A 30 mm pivot shaft carries the lifting links of a pallet truck. It must neither turn nor creep sideways in its two side plates. Design the piece that locks it.

- One end of the shaft sticks 10 mm out of the side plate's flat outer face.
- Close to that face the shaft has a cross slot, 5.5 mm wide along the shaft and 4 mm deep. The slot's flat floor is upright, 11 mm behind the axis.
- The plate has two M6 threads, both 27 mm behind the axis: one 4 mm below it, one 20 mm above.
- Friction in the links' bushes tries to turn the shaft with up to 25 N m.
- It must come off with hand tools from outside.
- Dry hall, 200 a year.

A flat plate screwed to the side plate does both jobs if its edge lies in the slot. Its long edge faces the slot's floor and stops rotation, while its thickness stops end movement. At 5 mm thick in a 5.5 mm slot, the shaft can creep by no more than 0.5 mm.

The slot's floor is about 20 mm long, so a turning shaft presses on the edge some 10 mm from the axis. 25 N m then make about 2.5 kN. At the slot's lower end the nearer M6 screw carries 2.5 × 30 / 24 = 3.1 kN, about 155 MPa in shear, which a steel screw stands. Mild steel is ample for the plate.

The plate measures 26 x 42 mm. That puts 16 mm between the screws' line and the working edge, and 10 mm behind it. The holes are 6.6 mm, so the edge can be pushed up to the flat before tightening.

It is a single laser-cut blank with 2 mm corners, tumbled and zinc-plated. No bend or machining is needed.

The model, in FreeCAD:

```python
"""Shaft keeper. The origin is the middle of the face that lies on the side plate, 24 mm behind the shaft's axis and 8 mm above it; x points forward to the shaft, y up and z outward."""

import FreeCAD as App
import Part
from FreeCAD import Vector

KEEPER = (26, 42, 5)
KEEPER_PITCH = 24
CLEAR = {3: 3.4, 4: 4.5, 5: 5.5, 6: 6.6, 8: 9}
SIDES = (-1, 1)
KEEPER_HOLES = [(-3, s * KEEPER_PITCH / 2) for s in SIDES]


def make_shaft_keeper():
    length, width, thickness = KEEPER
    keeper = Part.makeBox(length, width, thickness, Vector(-length / 2, -width / 2, 0))
    corners = [
        e for e in keeper.Edges
        if e.BoundBox.ZLength > thickness / 2
    ]
    keeper = keeper.makeFillet(2, corners)
    holes = [
        Part.makeCylinder(CLEAR[6] / 2, thickness + 2, Vector(x, y, -1))
        for x, y in KEEPER_HOLES
    ]
    return keeper.cut(holes)


result = make_shaft_keeper()
Part.show(result)
```
